Two folding propeller blades are held between a hub and this top piece; we use 1,600 a year. The datum is the rotor's axis, at the top of the hub's central rib, where the piece lies. Four M3 cap screws on a 20 mm circle, at 45° to the line of the blades, clamp it to the rib. Each blade turns on a 5 mm shoulder screw, 21 mm from the axis on opposite sides. The shoulder also bears in the hub below, and ends 1.55 mm above the datum, under a 9 mm head that must not clamp the blade. At 5,500 rpm each blade pulls outward with 1.2 kN, of which 640 N comes up here. The blade root is 18 mm wide. The rotor works outdoors, in spray.

The shoulder leaves 1.55 mm under the screw's head. Sheet of 1.52 mm fills that and nominally leaves 0.03 mm free, so the head doesn't pinch the blade. Sheet tolerance can exceed that, so anything thicker than 1.55 mm has to be rejected.

In 6061-T6 this is enough. On the shoulder, 640 N over 5 x 1.52 mm is 84 MPa. Beside the hole the end, 18.7 mm wide there, leaves 13.6 x 1.52 mm of metal, or 31 MPa, against a yield of 275.

The outline is 26 mm wide round the four screws and narrows to a 9 mm radius at each pivot, half the width of the blade root. It is 60 mm long overall.

A laser cuts the outline and the 3.4 mm screw holes. The two 5.1 mm pivot holes are drilled afterwards in a jig that locates on the screw holes, because the shoulders need a rounder, straighter bore than a laser leaves. It is anodised black.

The part in OpenSCAD (millimetres):

```openscad
// Propeller cap.

$fn = 96;

SHEET = 1.52;  // thickness of the aluminium sheet
M3_CLEAR = 3.4;
SEAT_PCD = 20;
PIVOT_AT = 21;
PIVOT_D = 5;
TANG_R = 9;
HUB_W = 26;
HUB_END = 9;
CAP_T = SHEET;
PIVOT_HOLE = PIVOT_D + 0.1;
eps = 0.01;

module ring_of(pcd, count = 4, start = 45) {
    for (k = [0 : count - 1])
        rotate([0, 0, start + 360 * k / count])
            translate([pcd / 2, 0, 0])
                children();
}

module hub_plan() {
    hull()
        for (s = [1, -1]) {
            translate([0, s * (PIVOT_AT - TANG_R) / 2])
                circle(d = HUB_W);
            translate([0, s * PIVOT_AT])
                circle(r = HUB_END);
        }
}

module hole(d) {
    translate([0, 0, -eps])
        cylinder(d = d, h = CAP_T + 2 * eps);
}

module cap() {
    difference() {
        linear_extrude(CAP_T)
            hub_plan();
        ring_of(SEAT_PCD)
            hole(M3_CLEAR);
        for (s = [1, -1])
            translate([0, s * PIVOT_AT, 0])
                hole(PIVOT_HOLE);
    }
}

cap();
```
